Each front foot of a ride-on vehicle rolls on two free wheels, one on either side of a steel block. Please design the fixed axle that carries both. The block is 60 mm wide with a 25 mm hole through its middle. It is a 100 mm length of square box tube with 3 mm walls, open at its front and rear ends. The wheels bring their own ball bearings, with inner rings of 25 mm bore and 32 mm outside; a wheel's rings and distance tube are 75 mm long together. They should keep 0.2 mm of end play and never be squeezed. In the worst case one wheel takes the whole front load of 3.2 kN. A canvas cuff hangs 200 mm from the block's middle. Wheels must come off for punctures, in sandy, salty places. We need 40 axles a year.

The bearings fix the diameter, so I check that it is enough. With 3.2 kN at mid-wheel, 37.5 mm from the block's face, the moment is 120 N m, or 79 MPa in 25 mm. S355 has ample room for shocks.

I turn the axle and grind its middle to 24.95 mm, so that the rings slide on by hand. Under the wheels it stays free of paint, which would fill that 0.05 mm, and it is greased whenever a wheel goes on, or salt would rust the rings fast. This middle is 210.4 mm long: the block, two wheels and 0.2 mm of play for each. Then it steps down to 16 mm. A washer and lock nut tighten against that shoulder and not against the bearings, and the play survives any spanner. Each end has a 2 mm seat for the washer, a 4 mm relief of 13 mm diameter and 22 mm of M16 thread. The seat is shorter than the washer's nominal 3 mm because an M16 washer may be only 2.7 mm thick: on a 3 mm seat the nut could jam up to 0.3 mm before it grips the washer, which would add as much to the play. Overall it is 266 mm, well inside the cuff. I weld it inside the block, clear of the bearings, so the axle cannot turn.

CAD program (CadQuery, mm):

```python
"""Front axle."""

import cadquery as cq

BEAM_W = 60
SHAFT_D = 25
PIN_FIT = 0.05
HUB_L = 75
AXLE_END, AXLE_PLAY = [(16, 22), (13, 4), (16, 2)], 0.2  # thread, relief and washer seat, which is shorter than the thinnest washer
AXLE_THREAD_L = sum(length for _, length in AXLE_END)
FRONT_AXLE_HALF = BEAM_W / 2 + HUB_L + AXLE_PLAY
steps = [*AXLE_END, (SHAFT_D - PIN_FIT, 2 * FRONT_AXLE_HALF), *AXLE_END[::-1]]
start = -FRONT_AXLE_HALF - AXLE_THREAD_L
edge = 1.5

piece = cq.Workplane("XY")
for d, length in steps:
    piece = piece.union(cq.Workplane("XY").workplane(offset=start).circle(d / 2).extrude(length))
    start += length

result = piece.faces("<Z or >Z").edges().chamfer(edge)
```
